The pedestal of a table-mounted robot arm carries everything above it and houses the shoulder motor and mains supply. Datum: shoulder axis x = y = 0, table z = 0, y to the rear; mm.

- Table: M8 bolts at x ±75, y −7, 127, 144; 6 mm dowels at (±75, 14).
- Top face z 198, shoulder plate: M6 at (±77, 83), (±77, 0), (±62.5, −45); 5 mm dowels (±77, 42).
- Same face, neck: M6 at (±68, 165), (±30, 175); dowels (±74, 118).
- On the axis hang a 124 mm flange to z 190 and a 60 mm square motor to z 92.
- Rear panel: 104 wide, z 24 to 140, seat y 178; M4 at x ±46.5, z 29.5, 82, 134.5.
- Supply tray on a floor at z 9: M4 at (±39, 152), (±27, 154), (±36, −26).
- Loads: 178 N m about the axis, 450 N m tilting at the table.
- Indoors; 1,000 a year.

A closed box with a floor, a top flange and a rear window suits a sand casting in A356 round one core. Walls are 6 mm. Tilting sideways, 450 N m over 161 mm from bolts to far edge pulls 2.8 kN on three M8 bolts, which is little.

The foot stands on two side pads, with a 3 mm relief 120 mm wide between them, so it cannot rock on its middle. Its top has casting draft, so the bolts get level seats at z 6.5.

The column is 129 mm wide at the front and flares to 172 mm at the top, where the outer screws need metal. The top opening is 132 mm across at the round front and lets the 124 mm flange through. The wall thickens round the rear window to give the M4 threads depth. Top and foot are machined; the dowel holes are reamed in both.

CAD program (build123d, mm):

```python
"""Base."""

import math
from dataclasses import dataclass
from functools import cache
from build123d import *

def mirrored(points):
    """The points and their images across x = 0."""
    return [(side * x, y) for x, y in points for side in (1, -1)]


def shifted(points, x, y):
    return [(u + x, v + y) for u, v in points]


FOOT_T, BASE_TOP, DECK_TOP = 8, 198, 211
CAST_DRAFT, CAST_FILLET = math.tan(math.radians(1.1)), 3
HALF_W, COLUMN_R, BASE_WALL = 86, 64.5, 6
FOOT_FRONT, FOOT_REAR, FOOT_CORNER = -66.5, 182.5, (12, 18)
RELIEF_W, RELIEF_H = 120, 3
TRUNK = [(6, 65, 181), (30, 66.4, 181), (54, 68.3, 181), (78, 71, 181), (102, 74.2, 181), (126, 77.8, 181), (138, 79.7, 181), (150, 81.6, 181.6),
         (162, 83.6, 185.6), (174, 85.3, 192), (186, HALF_W, 195.7), (BASE_TOP, HALF_W, 196)]  # height, half width, rear face
COLUMN_FLARE = [(COLUMN_R, 136), (66.3, 149), (71.5, 161), (93, 195)]
CHEEK = [(24, -10), (23, 43), (18, 78), (5, 121), (-13, 152), (-31, 170), (-54, 183.5), (-92, 196)]  # y, z
REAR_CORNER = 10
BOLT_X, BOLT_Y, DOWEL_Y = 75, (-7, 127, 144), 14
BOLT_SEATS, SEAT_Z = [(-18, 3), (116, 154)], 6.5  # level steps for the bolt heads in the foot's draft
BASE_FLOOR, BASE_CEILING = 9, 181
MOUTH = [(66, 100), (58, 108), (58, 166, 10)]  # the opening in the top, behind its round front
BASE_PANEL, BASE_PANEL_Y, PANEL_LAP = (52, 24, 140), 178, 11  # half width, from, to
DECK_SCREW_R = 77
NECK_SOLE = 209
PITCH = {3: 0.5, 4: 0.7, 5: 0.8, 6: 1.0}
CLEAR = {3: 3.4, 4: 4.5, 5: 5.5, 6: 6.6, 8: 9}
PRESS = 0.02
DOWEL_D = 5
FILTER_AT = (0, -26)
RESISTOR_AT = (0, 78)
EAR_SPAN = 72
EARTH_AT = (-39, 152)
BASE_BAR = (0, 154)
BAR_SPAN = 54


@dataclass(frozen=True)
class Holes:
    """Like holes in a face that looks along `up` and lies at `face`; places are the other two coordinates, in their order."""
    at: list
    up: str
    face: float
    d: float
    depth: float
    tap: bool = False
    ream: bool = False
    through: bool = False
    sink: tuple = (0, 0)  # a counterbore's diameter and depth

    @property
    def drill(self):
        return self.d - PITCH[self.d] if self.tap else self.d

    @property
    def drilled(self):
        return self.depth + (3 * PITCH[self.d] if self.tap and not self.through else 1 if self.ream and not self.through else 0)

    def places(self, sunk=0.0):
        """Each hole's mouth, `sunk` below the face, with z pointing out of it."""
        way = 1 if self.up[0] == "+" else -1
        level = self.face - way * sunk
        if self.up[1] == "Z":
            return [Pos(u, v, level) * Rot(X=90 - 90 * way) for u, v in self.at]
        if self.up[1] == "X":
            return [Pos(level, u, v) * Rot(Y=90 * way) for u, v in self.at]
        return [Pos(u, level, v) * Rot(X=-90 * way) for u, v in self.at]

    def seats(self):
        return self.places(self.sink[1])


def tapped(at, up, face, m, depth, through=False):
    return Holes(at, up, face, m, depth, tap=True, through=through)


def passing(at, up, face, m, depth, sunk=0):
    return Holes(at, up, face, CLEAR[m], depth, through=True, sink=({3: 6, 4: 7.5, 5: 9.5, 6: 11}[m], sunk) if sunk else (0, 0))


def reamed(at, up, face, d, depth, through=False):
    return Holes(at, up, face, d, depth, ream=True, through=through)


DECK_SCREWS = passing(mirrored([(DECK_SCREW_R, 83), (DECK_SCREW_R, 0), (62.5, -45)]), "+Z", DECK_TOP, 6, DECK_TOP - BASE_TOP, 6.6)
NECK_SCREWS = passing(mirrored([(68, 165), (30, 175)]), "-Z", BASE_TOP, 6, NECK_SOLE - BASE_TOP)
DECK_DOWELS, NECK_DOWELS = mirrored([(DECK_SCREW_R, 42)]), mirrored([(74, 118)])
CHASSIS_SCREWS = [(39, 152)]
UNIT_SCREWS, RESISTOR_SCREWS = (shifted(mirrored([(EAR_SPAN / 2, 0)]), *at) for at in (FILTER_AT, RESISTOR_AT))
BAR_SCREWS = mirrored([(BAR_SPAN / 2, 0)])
FLOOR_SCREWS = [*CHASSIS_SCREWS, *UNIT_SCREWS, *shifted(BAR_SCREWS, *BASE_BAR), EARTH_AT]


def panel_screws(size):
    half, low, high = size
    return mirrored([(half - PANEL_LAP / 2, z) for z in (low + PANEL_LAP / 2, (low + high) / 2, high - PANEL_LAP / 2)])


BASE_HOLES = dict(
    bolts=passing(mirrored([(BOLT_X, y) for y in BOLT_Y]), "-Z", 0, 8, FOOT_T),
    foot_dowels=reamed(mirrored([(BOLT_X, DOWEL_Y)]), "-Z", 0, 6, FOOT_T + 0.4, through=True),
    tooling=passing(mirrored([(50, 0), (52, 150)]), "-Z", 0, 6, BASE_FLOOR),  # they hold the casting on its fixture, and drain it
    chassis=tapped(FLOOR_SCREWS, "-Z", RELIEF_H, 4, BASE_FLOOR - RELIEF_H, through=True),
    top=tapped(DECK_SCREWS.at + NECK_SCREWS.at, "+Z", BASE_TOP, 6, 11),
    dowels=reamed(DECK_DOWELS + NECK_DOWELS, "+Z", BASE_TOP, DOWEL_D - PRESS, 7),
    panel=tapped(panel_screws(BASE_PANEL), "+Y", BASE_PANEL_Y, 4, 10, through=True),
)


def figure(*parts):
    """A face through corners (x, y), or (x, y, radius) if rounded; a list of three points is an arc, a longer one a spline."""
    edges, runs = [], [[Vector(*p[:2]) for p in (part if isinstance(part, list) else [part])] for part in parts]
    for run, following in zip(runs, runs[1:] + runs[:1]):
        if len(run) > 1:
            edges.append(Edge.make_three_point_arc(*run) if len(run) == 3 else Edge.make_spline(run))
        if (run[-1] - following[0]).length > 1e-6:
            edges.append(Edge.make_line(run[-1], following[0]))
    face = Face(Wire(edges))
    for x, y, radius in (p for p in parts if isinstance(p, tuple) and len(p) == 3):
        face = face.fillet_2d(radius, [face.vertices().sort_by_distance((x, y, 0))[0]])
    return face if face.normal_at().Z > 0 else -face


def panel(half, y0, y1, radius=0):
    """A rectangle centred on x = 0."""
    return figure(*[(x, y, radius) if radius else (x, y) for x, y in ((-half, y0), (half, y0), (half, y1), (-half, y1))])


def slab(face, z0, z1, mode=Mode.ADD):
    """Extrudes a face of the plan from z0 to z1."""
    return extrude(Pos(Z=z0) * face, z1 - z0, dir=(0, 0, 1), mode=mode)


def turned(face, x=0, y=0, mode=Mode.ADD):
    """Revolves a half section (radius, z) about the upright at x, y."""
    return revolve(Pos(x, y) * (Plane.XZ * face), Axis((x, y, 0), (0, 0, 1)), mode=mode)


def parted(view, half=100):
    """A side view(inset) drawn out along x, with draft both ways from the parting at x = 0."""
    return Solid.make_loft([Plane.YZ.offset(x) * view(abs(x) * CAST_DRAFT).outer_wire() for x in (-half, 0, half)], ruled=True)


def edges_at(part, test):
    return [e for e in part.edges() if all(test(e.position_at(t)) for t in (0, 0.5, 1))]


def level_edges(part, *levels):
    return [e for z in levels for e in edges_at(part, lambda p: abs(p.Z - z) < 0.01)]


def symmetric(*right):
    """A face from the corners of its right half."""
    return figure(*right, *[(-p[0], *p[1:]) for p in right[::-1] if p[0]])


def section(*corners):
    """A half section of a turned piece from (diameter, z) corners; a third number chamfers that corner."""
    points, out = [Vector(p[0] / 2, p[1]) for p in corners], []
    for k, (p, corner) in enumerate(zip(points, corners)):
        ends = (points[k - 1], points[(k + 1) % len(points)]) if len(corner) > 2 else ()
        out += [p + (q - p).normalized() * corner[2] for q in ends] or [p]
    return figure(*[(p.X, p.Y) for p in out])


def drill(*groups):
    """Cuts holes; a blind one ends in the drill's point."""
    for h in groups:
        (head, sunk), end = h.sink, -h.drilled - h.through
        corners = [(0, 0), (head, 0), (head, -sunk), (h.d, -sunk)] if sunk else [(0, 0), (h.d, 0)]
        if sunk >= h.depth:
            corners = [*corners[:3], (0, -sunk)]
        elif h.through:
            corners += [(h.d, end), (0, end)]
        else:
            corners += [(h.d, -h.depth), (h.drill, -h.depth)] * h.tap + [(h.drill, end), (0, end - h.drill * 0.3)]
        tool = Solid.revolve(Plane.XZ * section(*corners), 360, Axis.Z)
        add([place * tool for place in h.places()], mode=Mode.SUBTRACT)


def pierce(faces, z0, z1):
    add([Solid.extrude(Pos(Z=z0) * face, (0, 0, z1 - z0)) for face in faces], mode=Mode.SUBTRACT)


def rear_pocket(size, y0, y1, inset=0.0, mode=Mode.SUBTRACT):
    """A panel's outline, less inset, between two depths of a rear wall."""
    half, low, high = size
    return extrude(Plane.XZ.offset(-y0) * panel(half - inset, low + inset, high - inset, 6), y1 - y0, dir=(0, 1, 0), mode=mode)


def trunk_plan(half, rear, corner):
    sink = half * CAST_DRAFT
    return figure([(-half, 0), (0, -half), (half, 0)], (half, rear - sink, corner), (0, rear), (-half, rear - sink, corner))


@cache
def trunk(wall=0.0):
    """Column and trunk; with a wall, the room inside them."""
    flare = [(r - wall, z + wall * 0.4) for r, z in COLUMN_FLARE]
    r = flare[0][0]

    def cheek(inset):
        arc = [(y + inset + wall * 0.8, z + inset + wall * 0.6) for y, z in CHEEK]
        return figure(arc, (-120, arc[-1][1]), (-120, arc[0][1]))

    with BuildPart() as scoop:
        add(parted(cheek))
        turned(figure((0, -20), (r, -20), flare[:3], flare[3], (flare[3][0], 230), (0, 230)), mode=Mode.SUBTRACT)
        slab(panel(r, 0, 60), -20, 120, Mode.SUBTRACT)
    with BuildPart() as body:
        add(Solid.make_loft([Pos(Z=z) * trunk_plan(half - wall, rear - wall, REAR_CORNER - wall).outer_wire() for z, half, rear in TRUNK]))
        add(scoop, mode=Mode.SUBTRACT)
    return body.part


def foot_plan():
    sink = HALF_W * CAST_DRAFT
    return symmetric((0, FOOT_FRONT), (HALF_W, FOOT_FRONT + sink, FOOT_CORNER[0]), (HALF_W, FOOT_REAR - sink, FOOT_CORNER[1]), (0, FOOT_REAR))


@cache
def base_skin():
    sink = HALF_W * CAST_DRAFT
    with BuildPart() as body:
        slab(foot_plan(), -1, 2 * FOOT_T)
        crown = symmetric((2 * HALF_W, 0), (2 * HALF_W, FOOT_T - sink), (0, FOOT_T + sink))
        extrude(Plane.XZ * crown, 200, both=True, mode=Mode.INTERSECT)
        add(trunk())
    return body.part


@cache
def base_room():
    """What the core leaves open: the trunk under its top flange, the mouth, and the rear window in its thickened frame."""
    with BuildPart() as room:
        add(trunk(BASE_WALL))
        slab(panel(100, -100, 210), BASE_FLOOR, BASE_CEILING, Mode.INTERSECT)
        fillet(level_edges(room.part, BASE_FLOOR, BASE_CEILING), CAST_FILLET)
        rear_pocket(BASE_PANEL, BASE_PANEL_Y - 10, 200, -3)
        r = MOUTH[0][0]
        slab(figure([(-r, 0), (0, -r), (r, 0)], *MOUTH, *[(-p[0], *p[1:]) for p in MOUTH[::-1]]), BASE_CEILING - 2, BASE_TOP + 25)
        rear_pocket(BASE_PANEL, 160, 215, PANEL_LAP, Mode.ADD)
        rear_pocket(BASE_PANEL, BASE_PANEL_Y, 215, -1.2, Mode.ADD)
    return room.part


def bolt_seats():
    return [Pos(X=side * (BOLT_X + 4)) * panel(12, *span, 4) for span in BOLT_SEATS for side in (1, -1)]


with BuildPart() as base:
    add(base_skin())
    add(base_room(), mode=Mode.SUBTRACT)
    slab(panel(RELIEF_W / 2, -100, 200), -1, RELIEF_H, Mode.SUBTRACT)
    pierce(bolt_seats(), SEAT_Z, FOOT_T + 2)
    drill(*BASE_HOLES.values())

result = base.part
```
